A pallet shuttle's floor ties its frame square from below and carries a 19 kg battery, gearboxes and electrics amid melt water; 300 a year. From the frame's middle, 12 mm side walls stand at y = ±414 (seven M6 threads each, 117 mm pitch) and 12 mm bulkheads at x = ±457 (M6 at y = ±30, 75, 185, 230, 265, 300, 370), while gearboxes already lined up on their shafts have M6 threads at x = 171, 190 with y = -360, -192, and at x = -383, -353 with y = -164, 185. Guide posts stand on it at (±489, ±208), lifting beams pass at x = ±503 and their forks at ±465 beyond y = ±249, a 70 x 44 charging pad looks down at (340, -185) and a 48 x 30 tag reader at (-15, -380), electrics take M5 screws reaching 5 mm in, and rail level lies 6 mm below its top; the aisle rails that the shuttle crosses lie 10 mm deeper.

The plate's top lies just 6 mm above rail level. I take 5 mm S355: its underside stays 1 mm above that level, and it gives the electrics' M5 screws their full 5 mm of thread, so no nuts are needed below. It is laser-cut, then drilled, tapped and powder-coated.

The main outline is 926 x 840, flush with the outer faces of walls and bulkheads and 2 mm short of the forks. A tongue 456 wide runs out to x = ±500 at each end, under the guide posts and 3 mm short of the beams.

Frame screws pass 6.6 mm holes. Their button heads and the gearbox screws', 3.3 mm high, hang 2.3 mm below rail level, between the lane rails, and pass 7.7 mm above the aisle rails. The gearboxes get 7 mm holes, because their shafts decide where they sit and the screws must follow. The charging pad and tag reader look through openings with 1 mm all round. Six 10 mm drains let the melt water out.

CAD program (build123d, mm):

```python
"""Floor."""

from math import cos, radians, sin
from build123d import *

NEAR, FAR, REAR, FRONT = -1, 1, -1, 1
SIDES, ENDS = {NEAR: "near", FAR: "far"}, {REAR: "rear", FRONT: "front"}
X, Y, Z = Vector(1, 0, 0), Vector(0, 1, 0), Vector(0, 0, 1)
CLEAR = {3: 3.4, 4: 4.5, 5: 5.5, 6: 6.6, 8: 9}
AISLE_X = 515
FLOOR_T = 5
WALL_T = 12
FOOT_HOLE = 7  # the two middle gearboxes line up on their shafts before they are screwed to the floor
WALL_Y = 408
BULKHEAD_X = 451
POD_Y = WALL_Y + WALL_T
BAY_X = BULKHEAD_X + WALL_T
WALL_MID, BULKHEAD_MID = WALL_Y + WALL_T / 2, BULKHEAD_X + WALL_T / 2
WALL_FEET, BULKHEAD_FEET = [117 * k for k in range(-3, 4)], [side * y for side in SIDES for y in (30, 75, 185, 230, 265, 300, 370)]  # M6, through the floor
DRAINS, DRAIN_D = [(x, side * 315) for x in (-425, 425) for side in SIDES] + [(x, -300) for x in (-210, 60)], 10
SADDLE_SCREW = 17
FLOOR_SADDLES = [(215, 144, 0), (56, 150, 0), (55, 200, -90), (-187, 290, 90), (259, 340, 180), (-171, -285, -90)]  # x, y, turn
TRANSFER_X = 160
TRANSFER_FOOT_X, TRANSFER_FOOT_Y = (11, 30), (-360, -192)
TRANSFER_FEET = [(x, y) for x in TRANSFER_FOOT_X for y in TRANSFER_FOOT_Y]
LIFT_X = -341
LIFT_FEET = [(x, y) for x in (-42, -12) for y in (-164, 185)]
BEAM_X = (-12, 16)
GUIDE_Y = 208
BRACKET_W = 40
CONTROLLER_X = 332
CONTROLLER_SIZE = (128, 180, 40)
EAR_HOLE = 10
CONTROLLER_FEET = [(k * (CONTROLLER_SIZE[0] / 2 + EAR_HOLE), y) for k in (-1, 1) for y in (-60, 60)]
DEVICES = {
    "Battery": ((500, 218, 108), (-80, 80), {"plus": (Y, 145, 90, 18), "minus": (Y, 185, 90, 18), "charge": (-Y, 205, 16, 20), "data": (-Y, 170, 16, 12), "switch": (-Y, -136, 16, 10)}),
    "Servo drive": ((80, 150, 50), (-60, 60), {"motor": (Y, 25, 36, 18), "encoder": (Y, 2, 36, 14), "supply": (Y, -26, 16, 20), "stop": (Y, -2, 12, 10), "stop out": (-Y, 0, 12, 10), "in": (Y, 12, 12, 10), "out": (Y, 26, 12, 10), "chopper": (-Y, -25, 34, 12)}),
    "Brake resistor": ((140, 60, 30), (0,), {"lead": (X, 14, 20, 10)}),
    "Main fuse": ((64, 40, 30), (0,), {"in": (-X, -12, 16, 14), "tap": (X, 12, 16, 8)}),
    "Contactor": ((50, 50, 58), (0,), {"coil": (X, 12, 16, 8)}),
    "Terminal block": ((90, 48, 36), (0,), {"minus": (-Y, -30, 16, 14), "lift": (-X, -14, 16, 16), "travel": (-X, 14, 16, 16), "tap": (X, -14, 16, 8)}),
    "Converter": ((90, 56, 32), (0,), {"plus": (-X, -15, 16, 8), "minus": (-X, 14, 16, 8), "out": (-Y, 7, 17, 10), "fan": (Y, -30, 16, 8)}),
    "Safety relay": ((90, 44, 24), (0,), {"coil": (-X, -14, 16, 8), "drives": (-X, 14, 12, 8), "control": (X, -14, 14, 8), "button": (Y, -20, 14, 8)}),
    "Charging contacts": ((90, 60, 26), (0,), {"lead": (-X, 19, 16, 18)}),
    "Tag reader": ((60, 44, 22), (0,), {"lead": (-X, 14, 10, 10)}),
    "Height switch": ((30, 100, 37), (0,), {"lead": (-Z, 0, -24, 10)}),
    "Fan": ((60, 60, 25), (0,), {"lead": (X, -20, 12, 6)}),
    "Sensor hub": ((90, 40, 40), (0,), {"a": (-X, 12, 30, 10), "b": (-X, -12, 18, 10), "c": (X, 12, 30, 10), "d": (X, -12, 18, 10), "e": (-Y, -30, 18, 10), "f": (-X, 12, 16, 10), "g": (X, 12, 16, 10), "trunk": (-Z, 28, 0, 12), "through": (-Z, -28, 0, 12)}),
    "Pallet sensor": ((116, 30, 50), (0,), {"lead": (-X, -10, 18, 8)}),
    "Side sensor": ((18, 36, 58), (0,), {"lead": (Y, 0, 18, 8)}),
    "End sensor": ((36, 30, 30), (0,), {"a": (-X, 10, 7, 8), "b": (X, 10, 7, 8), "c": (X, 10, 21, 8)}),
    "Gap sensor": ((36, 26, 28), (0,), {"lead": (-X, -9, 21, 7)}),
    "Light bar": ((196, 48, 12), (0,), {"a": (-X, -11, 7, 8), "b": (X, -11, 7, 8)}),
    "Stop button": ((46, 46, 28), (0,), {"lead": (X, 14, 8, 8)}),
    "Stop receiver": ((78, 52, 26), (0,), {"lead": (-X, 14, 10.5, 8)}),
    "Main switch": ((24, 26, 26), (0,), {"lead": (-X, 9, 16, 7)}),
    "Rescue socket": ((24, 26, 16), (0,), {"lead": (X, 9, 10.5, 7)}),
    "Angled rescue socket": ((24, 26, 16), (0,), {"lead": (Y, 0, 10.5, 7), "mouth": (-Y, 0, 9, 12)}),
    "Radio": ((130, 24, 12), (0,), {"lead": (-X, 8, 8, 7)}),
}
LINK_X = 165
LINK_Y = (226, 312)
LINK_ROOM = (22, 27.5)
LINK_COVER_T = 2
LINK_EAR = 12
ON_FLOOR = [("Battery", -35, 0, 0), ("Servo drive", -332, -250, -90), ("Servo drive", -74, 315, -90), ("Brake resistor", -320, 295, 0), ("Main fuse", LINK_X, 188, 0), ("Contactor", LINK_X, 269, 0),
            ("Terminal block", 135, 355, 0), ("Converter", 330, 215, 0), ("Safety relay", 325, 295, 0), ("Charging contacts", 340, -185, 0), ("Tag reader", -15, -380, 0)]  # x, y, turn
CONTACT_PAD = (70, 44)
READER_FACE = (48, 30)


def polar(r, angle):
    return r * cos(radians(angle)), r * sin(radians(angle))


def window(middle, size, radius):
    with BuildSketch() as sketch:
        with Locations(middle):
            RectangleRounded(*size, radius) if radius else Rectangle(*size)
    return sketch.sketch


def pad(sketch, z0, z1, plane=Plane.XY, mode=Mode.ADD):
    extrude(plane.offset(z0) * sketch, z1 - z0, dir=plane.z_dir, mode=mode)


def pocket(sketch, z0, z1, plane=Plane.XY):
    pad(sketch, z0, z1, plane, Mode.SUBTRACT)


def bosses(places, d, z0, z1, plane=Plane.XY, mode=Mode.ADD):
    with Locations(*[plane.location * Pos(u, v, (z0 + z1) / 2) for u, v in places]):
        Cylinder(d / 2, abs(z1 - z0), mode=mode)


def holes(places, d, z0, z1, plane=Plane.XY):
    bosses(places, d, z0, z1, plane, Mode.SUBTRACT)


def ears(name):
    (length, _, _), rows, _ = DEVICES[name]
    return [(k * (length / 2 + min(EAR_HOLE, length / 3)), y) for k in (-1, 1) for y in rows]


def ears_at(name, u, v, turn=0):
    return [(u + p.X, v + p.Y) for p in (Vector(*ear).rotate(Axis.Z, turn) for ear in ears(name))]


GEARBOX_FEET = [(TRANSFER_X + x, y) for x, y in TRANSFER_FEET] + [(LIFT_X + x, y) for x, y in LIFT_FEET]
FRAME_FEET = [(x, side * WALL_MID) for side in SIDES for x in WALL_FEET] + [(end * BULKHEAD_MID, y) for end in ENDS for y in BULKHEAD_FEET]
LINK_COVER_SCREWS = [(0, k * (LINK_ROOM[0] / 2 + LINK_COVER_T + LINK_EAR / 2)) for k in (-1, 1)]

with BuildPart() as part:
    pad(window((0, 0), (2 * BAY_X, 2 * POD_Y), 2), 0, FLOOR_T)
    pad(window((0, 0), (2 * (AISLE_X + BEAM_X[0] - 3), 2 * GUIDE_Y + BRACKET_W), 8), 0, FLOOR_T)  # under the guide posts
    for name, x, y, turn in ON_FLOOR:
        holes(ears_at(name, x, y, turn), 5, 0, FLOOR_T)
        if face := {"Charging contacts": CONTACT_PAD, "Tag reader": READER_FACE}.get(name):
            pocket(window((x, y), (face[0] + 2, face[1] + 2), 4), 0, FLOOR_T)
    holes([(CONTROLLER_X + x, y) for x, y in CONTROLLER_FEET], 5, 0, FLOOR_T)
    holes([(x + u, y + v) for x, y, turn in FLOOR_SADDLES for u, v in [polar(SADDLE_SCREW, turn + 90)]], 5, 0, FLOOR_T)
    holes([(LINK_X + v, y) for y in LINK_Y for _, v in LINK_COVER_SCREWS], 5, 0, FLOOR_T)
    holes(GEARBOX_FEET, FOOT_HOLE, 0, FLOOR_T)
    holes(FRAME_FEET, CLEAR[6], 0, FLOOR_T)
    holes(DRAINS, DRAIN_D, 0, FLOOR_T)

result = part.part
```
